Background: a robot's cables end at terminals behind its turret. One panel carries the terminals, and a hood then slides over it from behind.

Datum: midway between the four mounting posts, on the panel's rear face.
- Mounting: four M6 posts at ±134 mm sideways, ±54 mm vertically. There the turret lies 45 mm in front of the panel, but its round drum comes within 8 mm of the panel's upright centre line, above and below a window 160 mm wide and 90 high. The window is centred on the datum, and the cables come through it.
- Hood inside: 294 mm wide, from 70 above to 122 below. Its M5 side screws sit 13 mm in front of the datum face, 34 and 110 below.
- Push-on rubber strips seal gaps of 2 mm above and below.
- Terminal strip, 0.9 kg: two M6 screws at ±90, 36 above, driven from the turret's side.
- Cable entry plate: two M6 screws at ±85, 35 below. Eight cables up to 15 mm thick pass in a row, 133 mm between the outer centres.
- One M6 earth stud, bare metal.
- 300 a year.

The panel has to be stiff enough for the terminals, conduct to earth and give the hood something to screw to. A shallow channel of 2 mm galvanised sheet does all three. Left unpainted, it makes contact at every screw.

Both sides fold 24 mm toward the turret, well inside the 45 mm there. Each flange has two 6.4 mm holes for clinch nuts, because 2 mm of sheet is too thin for a sound M5 thread. The width of 294 mm fills the hood with no nominal play, so the folds must be held on the small side.

The height is 188 mm, from 68 above to 120 below, which leaves the 2 mm gaps for the seals. A 154 × 20 mm window passes the row of cables and stays inside the entry plate's screws. Nine 6.6 mm holes take posts, terminals, entry plate and earth stud. I put the stud at 127 mm to one side and 27 below, clear of strip and entry plate.

The part in CadQuery (millimetres):

```python
"""Box back."""

import cadquery as cq

CLEAR = {3: 3.4, 5: 5.5, 6: 6.6, 8: 9, 10: 11, 12: 13.5, 16: 17.5, 20: 22}
SHEET, SHEET_R = 2, 2


def grid(xs, ys):
    return [(x, y) for x in xs for y in ys]


def both(size):
    return (-size, size)


def flipped(points):
    """The same pattern, seen from the other side."""
    return [(x, -y) for x, y in points]


BOX_W = 298
BOX_SCREWS = grid(both(134), both(54))
REAR_BOX_H = 196
REAR_BOX_DROP = 26
BACK_FLANGE, BACK_SCREWS, EDGE_SEAL = 24, grid((13,), (-34, -110)), 2  # the screws: ahead of the panel's rear face, and their height from the middle of the posts
STRIP_Y = 36
STRIP_SCREWS = grid(both(90), (0,))
ENTRY_Y = -35
ENTRY_SCREWS = grid(both(85), (0,))
ENTRY_HOLE = (154, 20)
BOX_EARTH = (127, -27)
CLINCH_NUT_HOLE = 6.4


def channel(across, depth, length, radius):
    """A block standing on XY, its two long lower edges rounded."""
    return (
        cq.Workplane("XY")
        .box(across, length, depth, centered=(True, True, False))
        .edges("|Y and <Z")
        .fillet(radius)
    )


BOX_INSIDE = BOX_W - 2 * SHEET
BACK_H = REAR_BOX_H - 2 * (SHEET + EDGE_SEAL)


def box_back_holes():
    """Of its M6 screws, y down."""
    return BOX_SCREWS + flipped([(x, STRIP_Y) for x, _ in STRIP_SCREWS] + [(x, ENTRY_Y) for x, _ in ENTRY_SCREWS] + [BOX_EARTH])


def make_box_back():
    """It shuts the cable box off from the turret, and carries the terminals; y down."""
    inside = channel(BOX_INSIDE - 2 * SHEET, BACK_FLANGE - SHEET, BACK_H, SHEET_R)
    back = (
        channel(BOX_INSIDE, BACK_FLANGE, BACK_H, SHEET + SHEET_R)
        .cut(inside.translate((0, 0, SHEET)))
        .translate((0, REAR_BOX_DROP, 0))
    )
    screws = cq.Workplane("XY").pushPoints(box_back_holes()).circle(CLEAR[6] / 2).extrude(SHEET)
    window = (
        cq.Workplane("XY", origin=(0, -ENTRY_Y, 0))
        .rect(*ENTRY_HOLE)
        .extrude(SHEET)
        .edges("|Z")
        .fillet(6)
    )
    clinch_nuts = (
        cq.Workplane("YZ", origin=(-BOX_W / 2, 0, 0))
        .pushPoints([(-y, z) for z, y in BACK_SCREWS])
        .circle(CLINCH_NUT_HOLE / 2)
        .extrude(BOX_W)
    )
    return back.cut(screws).cut(window).cut(clinch_nuts)


result = make_box_back()
```
